Datum: drive axis and middle plane. "Behind" is toward the hand.
- Carries the ratchet of a torque wrench and bends under a 10 x 7 mm strain gauge; about 2 mV/V wanted at 30 N·m.
- Load: 190 N sideways, either way, 158 behind. No yield at 33 N·m.
- Gear: 19.8 over tips, 9.3 wide, hubs 13.3; thrust goes into the head.
- Pawl: round back 14.4, 9.3 thick, 13.5 behind. Its lever has a 4.9 stem and swings 34° each way on the front, reaching 10.4.
- Detent ball 4, centre 20.6 behind and 1.5 toward the back; spring 3.8 x 8.
- Back cover 2.5 thick; M2 countersunk screws from the front, 8.5 each side, 8 behind.
- Handle tube: bore 13.5, from 76 to 100 behind; M3 screws from the back at 83 and 95. A 0.9 lead leaves it to the left.
- Housing mouth 17.5, from 41 behind, and 19 ahead of that: no contact. A soft foam ring, 20 x 15 x 3, seals it to the shank from 38 to 41.
- Width 32 at most. 20,000 a year.

One piece has to be ratchet body and spring, so it is forged from 42CrMo4 with 5° draft, machined, hardened and chromed. The gauge's seat is masked from the chrome, so that the gauge is glued to bare steel.

Gear and pawl sit in round pockets of 19.9 and 14.5 mm, open to the back, whose walls take the thrust. At 28 mm wide the head keeps about 3.8 mm of steel beside the gear at mid-height. The lever's hole is 5.2 mm and set 0.1 mm back, so the pocket loads up before the stem does. A shallow V recess lets the lever swing low.

The 15.5 mm shank is milled to a 5 mm waist with 5 mm corner radii. Under the gauge, 55 mm behind the drive, 19.6 N·m on 62.5 mm³ gives 313 MPa and about 1.9 mV/V. The worst section sees 337 MPa, or 370 at 33 N·m.

The spigot is ground to 13.53 mm for a press fit. Its lead groove and screw holes lie on the centreline of front and back, where sideways bending is least.

The part in CadQuery (millimetres):

```python
"""Head."""

from math import acos, atan2, cos, degrees, hypot, radians, sin, sqrt, tan
import cadquery as cq

HEAD_ROWS = [(13, 1.5, 1.9, 2.5), (12.7, 3.7, 4.4, 3), (12, 5.8, 6.4, 3.5), (10.7, 8, 7.6, 4.5), (8.7, 10.3, 7.9, 5.5), (6, 12.1, 8, 6.5), (2, 13.5, 8, 7.5),
             (-3, 14, 8, 7.5), (-8, 14, 8, 7.5), (-13, 13.3, 8, 7), (-17.5, 11.8, 7.9, 5.5), (-21, 9.6, 7.7, 3.8), (-24, 7.3, 7.1, 2.6),
             (-27, 5.8, 6.4, 2.1), (-29.5, 5.5, 5.9, 2), (-32, 5.9, 6.1, 2), (-34, 6.9, 6.9, 2), (-35.5, 8, 8, 2)]
FORGE_DRAFT = 5
FACE = 7.25  # both flat faces, from the middle plane
RECESS_Z, RECESS_R, RECESS_ANGLE, RECESS_END = 6.3, 3.8, 24, -29.5
HUB_D = 13.5
PIVOT_Y = -13.5
STEM_HOLE, STEM_HOLE_Y = 5.2, PIVOT_Y - 0.1  # set back, so that the pocket carries the pawl's load and the zinc stem none
COVER_SCREWS, COUNTERSINK = [(-8.5, -8), (8.5, -8)], 4.7
COVER_T, COVER_R, COVER_EAR, COVER_TAIL = 2.5, 10.7, 3, 7.9
POCKET_D, PAWL_D, DECK = 19.9, 14.5, 4.75  # greased pockets for gear and pawl, whose walls carry the thrust of both, and their floor
LEDGE = COVER_T - FACE
DETENT_BALL, DETENT_BORE, DETENT_TILT, DETENT_Z = 4, 4.2, 15, -1.5
FLANGE_D, FLANGE_Y = 17, (-38, -37, -35.7, -34.5)
BEAM_D, BEAM_END = 15.5, -100
SPIGOT_D, SPIGOT_L, SPIGOT_TIGHT = 13.5, 24, 0.03  # pressed into the tube
WAIST_W, WAIST_Y, WAIST_R = 5, (-71, -42), 5  # 310 MPa and 2 mV/V at 30 N m
BEAM_SCREWS, BEAM_TAP_Z = (-95, -83), 1
GROOVE_W, GROOVE_FLOOR, GROOVE_Y = 3, 4.2, -73.5  # takes the red lead along the spigot and out to the left
DETENT_SPRING = (3.8, 0.45, 8, 11, 8)
THROW = 34
CAM_R = 5.4
CAM_OFFSET = 3.4
CAM_ANGLE = 48


def polar(r, angle):
    return cq.Vector(r * cos(radians(angle)), r * sin(radians(angle)), 0)


def oval(y, w, h, full, lean=0):
    """A section across y. full: 2 is an ellipse, 6 nearly square; lean: draft from the middle plane."""
    points = []
    for k in range(24):
        p = polar(1, 15 * k - 90)
        x, z = p.x, p.y
        r = (abs(x) ** full + abs(z) ** full) ** (-1 / full)
        points.append(cq.Vector((w - tan(radians(lean)) * h * abs(r * z)) * r * x, y, h * r * z))
    return cq.Wire.assembleEdges([cq.Edge.makeSpline(points, periodic=True, parameters=list(range(25)))])


def turned(profile, plane="XZ"):
    """A solid of revolution from (radius, place along the axis)."""
    return cq.Workplane(plane).polyline(profile).close().revolve(360, (0, 0, 0), (0, 1, 0))


def detent_axis():
    """At the detent ball's centre as it lies on the pawl's flank; z runs into its bore."""
    cam = polar(CAM_OFFSET, THROW + CAM_ANGLE - 90)
    back = sqrt((CAM_R + DETENT_BALL / 2) ** 2 - cam.x ** 2) - cam.y
    return cq.Location((0, PIVOT_Y - back, DETENT_Z), (1, 0, 0), 90 - DETENT_TILT)


DETENT_SEAT = sqrt((DETENT_BALL / 2) ** 2 - (DETENT_SPRING[0] / 2 - DETENT_SPRING[1]) ** 2)
DETENT_DEPTH = DETENT_SEAT + DETENT_SPRING[4] - 0.1
DRILL_POINT = tan(radians(31))


def drilled(d, depth):
    return turned([(0, 0), (d / 2, 0), (d / 2, depth), (0, depth + d / 2 * DRILL_POINT)])


def cover_corners():
    """Circles (centre, radius) that the cover's outline wraps, anticlockwise."""
    return [(cq.Vector(x, y, 0), r) for (x, y), r in (((0, 0), COVER_R), (COVER_SCREWS[0], COVER_EAR), ((0, PIVOT_Y), COVER_TAIL), (COVER_SCREWS[1], COVER_EAR))]


def belt_arcs(circles):
    """For each circle of a belt round them: where the belt arrives, its middle, and where it leaves."""
    normals = []
    for (a, r), (b, s) in zip(circles, circles[1:] + circles[:1]):
        dx, dy = b.x - a.x, b.y - a.y
        normals.append(polar(1, degrees(atan2(dy, dx) - acos((r - s) / hypot(dx, dy)))))
    return [(c + normals[k - 1] * r, c + (normals[k - 1] + normals[k]).normalized() * r, c + normals[k] * r) for k, (c, r) in enumerate(circles)]


def belt(workplane, circles):
    ends = belt_arcs(circles)
    start = ends[-1][2]
    outline = workplane.moveTo(start.x, start.y)
    for arrive, middle, leave in ends:
        outline = outline.lineTo(arrive.x, arrive.y).threePointArc((middle.x, middle.y), (leave.x, leave.y))
    return outline.close()


def head_forging():
    sections = [oval(y, w, h, full, FORGE_DRAFT * min(full - 2, 1)) for y, w, h, full in HEAD_ROWS]
    a, b, c, d = FLANGE_Y
    beam = turned([(0, BEAM_END - 2), (BEAM_D / 2, BEAM_END - 1), (BEAM_D / 2, a), (FLANGE_D / 2, b), (FLANGE_D / 2, c), (FLANGE_D / 2 - 2, d + 0.4), (0, d + 0.4)], "XY")
    return cq.Workplane(obj=cq.Solid.makeLoft(sections, False)).union(beam)


head = head_forging()
for z in (FACE + 2, -FACE - 2):
    head = head.cut(cq.Workplane("XY", origin=(0, 0, z)).box(40, -2 * RECESS_END, 4))

# V recess for the lever
side = polar(RECESS_R, RECESS_ANGLE)
far_x = side.x + (side.y + PIVOT_Y - RECESS_END) * tan(radians(RECESS_ANGLE))
far_y = RECESS_END - PIVOT_Y
recess = (
    cq.Workplane("XY", origin=(0, PIVOT_Y, RECESS_Z))
    .moveTo(side.x, side.y)
    .threePointArc((0, RECESS_R), (-side.x, side.y))
    .lineTo(-far_x, far_y)
    .lineTo(far_x, far_y)
    .close()
    .extrude(2)
)
head = head.cut(recess)

head = head.cut(belt(cq.Workplane("XY", origin=(0, 0, LEDGE)), cover_corners()).extrude(-COVER_T - 1))

pockets = (
    cq.Workplane("XY", origin=(0, 0, DECK))
    .circle(POCKET_D / 2)
    .extrude(LEDGE - DECK)
    .moveTo(0, PIVOT_Y)
    .circle(PAWL_D / 2)
    .extrude(LEDGE - DECK)
)
head = head.cut(pockets)

head = head.cut(cq.Workplane("XY").circle(HUB_D / 2).extrude(2 * FACE, both=True))
head = head.cut(cq.Workplane("XY").moveTo(0, STEM_HOLE_Y).circle(STEM_HOLE / 2).extrude(2 * FACE, both=True))
head = (
    head.copyWorkplane(cq.Workplane("XY", origin=(0, 0, FACE)))
    .pushPoints(COVER_SCREWS)
    .cskHole(2.2, COUNTERSINK, 90)
)
head = head.cut(cq.Workplane(obj=drilled(DETENT_BORE, DETENT_DEPTH + 1).val().moved(detent_axis() * cq.Location((0, 0, -1)))))

# the waist that bends under the gauge
waist = (
    cq.Workplane("XY")
    .pushPoints([(s * (WAIST_W / 2 + 10), sum(WAIST_Y) / 2) for s in (-1, 1)])
    .box(20, WAIST_Y[1] - WAIST_Y[0], 2 * BEAM_D)
    .edges("|Z")
    .fillet(WAIST_R)
)
head = head.cut(waist)

r, shoulder = (SPIGOT_D + SPIGOT_TIGHT) / 2, BEAM_END + SPIGOT_L
head = head.cut(turned([(0, BEAM_END), (r - 0.6, BEAM_END), (r, BEAM_END + 0.6), (r, shoulder), (10, shoulder), (10, BEAM_END - 3), (0, BEAM_END - 3)], "XY"))

for y in BEAM_SCREWS:
    head = head.cut(drilled(3, BEAM_D / 2 + BEAM_TAP_Z).translate((0, y, -BEAM_D / 2)))
    head = head.cut(drilled(2.5, BEAM_D / 2 + BEAM_TAP_Z + 1.5).translate((0, y, -BEAM_D / 2)))

groove = (
    cq.Workplane("XY", origin=(0, 0, GROOVE_FLOOR))
    .moveTo(0, (GROOVE_Y + BEAM_END) / 2)
    .slot2D(GROOVE_Y - BEAM_END + GROOVE_W, GROOVE_W, 90)
    .extrude(BEAM_D / 2)
    .moveTo(-BEAM_D / 4, GROOVE_Y)
    .slot2D(BEAM_D / 2 + GROOVE_W, GROOVE_W)
    .extrude(BEAM_D / 2)
)
head = head.cut(groove)

result = head
```
